- Job: top shell of a robotic mower. It shades the sealed lid below and covers a satellite antenna without blocking it.
- Datum, in mm: x rearward from the rear axle, y from the centre line, z from the ground, all taken with the body level. In use the body dips its nose by 2° about the rear axle.
- Lid to cover: half-width 59 at x −285, 107 at −258 and 110 at −225; 74 to 78 from −221 to −134; 124 from −94 to 48. Its roof rises from about z 174 at x −288 to 196 at −30, and falls to 178 at x 26.
- Antenna: 46 across, centred at x −225, top at z 198.
- Ahead of the lid, a front carriage moves under the hood's nose. The ledge on its cover lies at z 162; it rocks 5° either way about a line along y 0, z 124, and gives way 8 mm to the rear.
- A keypad plinth comes up through the hood: x −93 to 30, 82 wide, with a tongue 26 wide on to x 40. A rain sensor faces rearward from the tongue, so no water may stand there.
- The lid offers 3.9 mm holes in seats at (−250, ±68, 169.5), (−60, ±100, 187.5) and (8, ±80, 174.5).
- Sun, rain, knocks from branches. 4,000 a year.

The hood must pass radio signals and stand years of sun, so it is moulded in ASA, 3 mm thick.

Its top follows the lid's roof and leaves 1.5 mm between them, so the two don't rub. That line is too low for the antenna, so a hump rises over it. Its inside stands at about z 204, 6 mm above the antenna, and it runs back to the keypad. The outline narrows at the waist with the lid and overhangs its upper walls by about 2 to 3 mm at the sides. The underside of the nose lies at about z 171. When the carriage rocks and gives way, the ledge beneath the nose rises to about z 166, so 5 mm stay free.

Six bosses, 7 mm across, stand on the lid's seats. Each has a 2.8 mm pilot hole, 10.2 deep, for a 3.5 mm thread-forming screw from inside the lid, so no screw shows on top and no hole goes through the skin.

The opening clears the plinth by 0.7 mm all round. Behind the rain sensor a channel 18 mm wide and 0.8 deep is meant to keep water from building up. The mower stands 2° nose down, so the channel falls forward: water leaves down through that gap, and over the rear lip only once it stands about 0.5 mm deep at the gap. So narrow a gap can hold water by surface tension or clog with clippings, so as drawn the hood misses the need that no water stands there. The channel's floor, now level in the body, must fall 3° to the rear: 0.7 mm lower at the lip, where 1.5 mm of skin is left. In use it then still falls 1° to the rear. All upright faces have draft.

CAD program (CadQuery, mm):

```python
"""Hood."""

import math
import cadquery as cq

DRAFT = math.tan(math.radians(0.6))
WALL = 3  # here it only sets the corner radii
SKIN = 3  # thickness of the hood
CORNER_R, UPRIGHT_R = WALL / 2, WALL  # inside corners between moulded walls, and the least radius of the upright ones that they run round
PILOT = {2.9: 2.3, 3.5: 2.8, 4.2: 3.4}
BOSS = {2.9: 6, 3.5: 7, 4.2: 8.4}
TAIL_X = 56
STEP_Z = 165
HOOD_PLAN = [(-322, 0, 200), (-318, 33, 4), (-296, 48, 5), (-282, 107, 10), (-223, 113.5, 10), (-221, 76, 14), (-134, 80.5, 8), (-95, 126, 12), (49, 126, 16), (57, 0, 900)]
HOOD_PROFILE = [(-330, 173, 0), (-140, 198, 1200), (-30, 204, 170), (26, 182.5, 3), (70, 182, 0)]
HUMP_PLAN = [(-264, 51, 16), (24, 61, 2)]
HUMP_PROFILE = [(-280, 205.5, 0), (-150, 208.5, 2000), (-32, 206.5, 120), (40, 173, 0)]
HUMP_FOOT_Z, HUMP_TOP_Z, HUMP_LEAN, HUMP_EDGE = 172, 212, 4.5, 2
DRAIN_W, DRAIN_DEPTH = 18, 0.8
HOOD_SCREWS = [(-250, 68, 169.5), (-60, 100, 187.5), (8, 80, 174.5)]  # x, y, foot of the boss
KEYPAD_X = -25.5
KEYPAD_TILT = 10
KEYPAD_PLAN = [(-59, 41, 14), (59, 41, 14)]
KEYPAD_DEPTH = 11
KEYPAD_BEVEL = 7
KEYPAD_GASKET = 1.35
NUB_PLAN = [(50, 13.5, 1), (69, 13, 4)]
SIDES = (-1, 1)  # left, right


def both(points):
    """The points and their mirror images across the centre line."""
    return [(x, y * side, *rest) for x, y, *rest in points for side in (SIDES if y else (1,))]


def whole(plan):
    """A closed plan from its right half."""
    return plan + [(x, -y, r) for x, y, r in reversed(plan) if y]


def outline(workplane, corners, inset=0, least=0.5):
    """A rounded polygon, drawn in by inset all round; no radius shrinks under least."""
    points = [cq.Vector(x, y) for x, y, _ in corners]
    hand = math.copysign(1, sum(a.cross(b).z for a, b in zip(points, points[1:] + points[:1])))
    sides = []
    for a, b in zip(points, points[1:] + points[:1]):
        way = (b - a).normalized()
        out = cq.Vector(way.y, -way.x) * hand
        sides.append((a - out * inset, way))
    bends = []
    for (a, u), (b, v), (_, _, radius) in zip(sides[-1:] + sides[:-1], sides, corners):
        corner = a + u * ((b - a).cross(v).z / u.cross(v).z)
        turn = math.atan2(u.cross(v).z, u.dot(v))
        radius = radius and max(radius - inset * math.copysign(1, turn * hand), least)
        reach = radius * math.tan(abs(turn) / 2)
        bends.append((corner - u * reach, corner + (v - u).normalized() * (radius * (1 / math.cos(turn / 2) - 1)), corner + v * reach))
    path = workplane.moveTo(bends[0][0].x, bends[0][0].y)
    for (start, middle, end), following in zip(bends, bends[1:] + bends[:1]):
        if start != end:
            path = path.threePointArc(middle, end)
        path = path.lineTo(following[0].x, following[0].y)
    return path.close()


def tapered(corners, *levels):
    """A drafted body through levels (z, inset, least radius) of one plan."""
    wires = [outline(cq.Workplane("XY", origin=(0, 0, z)), corners, *insets).val() for z, *insets in levels]
    return cq.Workplane(obj=cq.Solid.makeLoft(wires, True))


def under(line, inset=0, width=400):
    """All that lies under a line of the side view, carried across the mower."""
    corners = [(line[0][0], 0, 0), *line, (line[-1][0], 0, 0)]
    return outline(cq.Workplane("XZ", origin=(0, width / 2, 0)), corners, inset).extrude(width)


def turned(*profile):
    """A body of revolution about z, from points (radius, z)."""
    return cq.Workplane("XZ").polyline(profile).close().revolve(360, (0, 0, 0), (0, 1, 0))


def post(d, root, tip):
    """A drafted boss or core pin that is d across at its tip."""
    return turned((0, root), (d / 2 + abs(tip - root) * DRAFT, root), (d / 2, tip), (0, tip))


def pilot(size, mouth, floor):
    """The cored hole for a thread-forming screw, with its lead-in."""
    way, r = math.copysign(1, floor - mouth), PILOT[size] / 2
    return turned((0, mouth), (r + 0.5, mouth), (r, mouth + 0.5 * way), (r - (abs(floor - mouth) - 0.5) * DRAFT * 0.9, floor), (0, floor))


def rib(x0, x1, y0, y1, root, tip, lean=DRAFT):
    """A drafted block that has these sizes at its tip."""
    return tapered([(x0, y0, 0), (x1, y0, 0), (x1, y1, 0), (x0, y1, 0)], (tip, 0), (root, -abs(tip - root) * lean))


def keypad_foot(inset):
    """The two plans on which the keypad stands, as they lie in the body."""
    shift, lean = KEYPAD_X - (KEYPAD_DEPTH + KEYPAD_GASKET) * math.sin(math.radians(KEYPAD_TILT)), math.cos(math.radians(KEYPAD_TILT))
    (front, y, r), rear = KEYPAD_PLAN
    plans = [(front - KEYPAD_BEVEL, y, r), rear], NUB_PLAN
    return [tapered(whole([(shift + x * lean, y, r) for x, y, r in plan]), (STEP_Z + 5, inset - 0.4, UPRIGHT_R), (215, inset + 0.1, UPRIGHT_R)) for plan in plans]


def hood_form(inset):
    """All that lies under the hood's top, or under that top lowered by inset."""
    least = UPRIGHT_R if inset else 0.5
    hump = tapered(whole(HUMP_PLAN), (HUMP_FOOT_Z, inset, least), (HUMP_TOP_Z, inset + HUMP_LEAN, least))
    hump = hump.intersect(under(HUMP_PROFILE, inset))
    # the rim of the hump's top, without the seams that run across it
    rim = hump.edges().filter(
        lambda e: e.BoundingBox().zmin > HUMP_FOOT_Z + 5 and (e.BoundingBox().xlen > 5 or not -200 < e.Center().x < 0)
    )
    if inset:
        return rim.fillet(CORNER_R).union(under(HOOD_PROFILE, inset))
    hump = rim.filter(lambda e: e.BoundingBox().xmin < 0).fillet(HUMP_EDGE)
    # the hollow where the hump rises from the broad faces of the hood
    return (
        hump.union(under(HOOD_PROFILE))
        .faces()
        .filter(lambda f: max(f.BoundingBox().ymax, -f.BoundingBox().ymin) > 100)
        .edges(cq.selectors.BoxSelector((-270, -70, 170), (-10, 70, 212)))
        .fillet(CORNER_R)
    )


hood = hood_form(0).intersect(tapered(whole(HOOD_PLAN), (STEP_Z, 0), (215, 0.6)))
hood = hood.cut(hood_form(SKIN))
for foot in keypad_foot(-0.7):
    hood = hood.cut(foot)
lip_z = HOOD_PROFILE[-1][1]
hood = hood.cut(rib(HOOD_PROFILE[-2][0] + 10, TAIL_X + 5, -DRAIN_W / 2, DRAIN_W / 2, lip_z + 3, lip_z + 0.2 - DRAIN_DEPTH))  # drain behind the rain sensor
top = under(HOOD_PROFILE, 1)
for at in both(HOOD_SCREWS):
    hood = hood.union(post(BOSS[3.5], 18.5, 0).translate(at).intersect(top))
    hood = hood.cut(pilot(3.5, 0, 10.2).translate(at))

result = hood
```
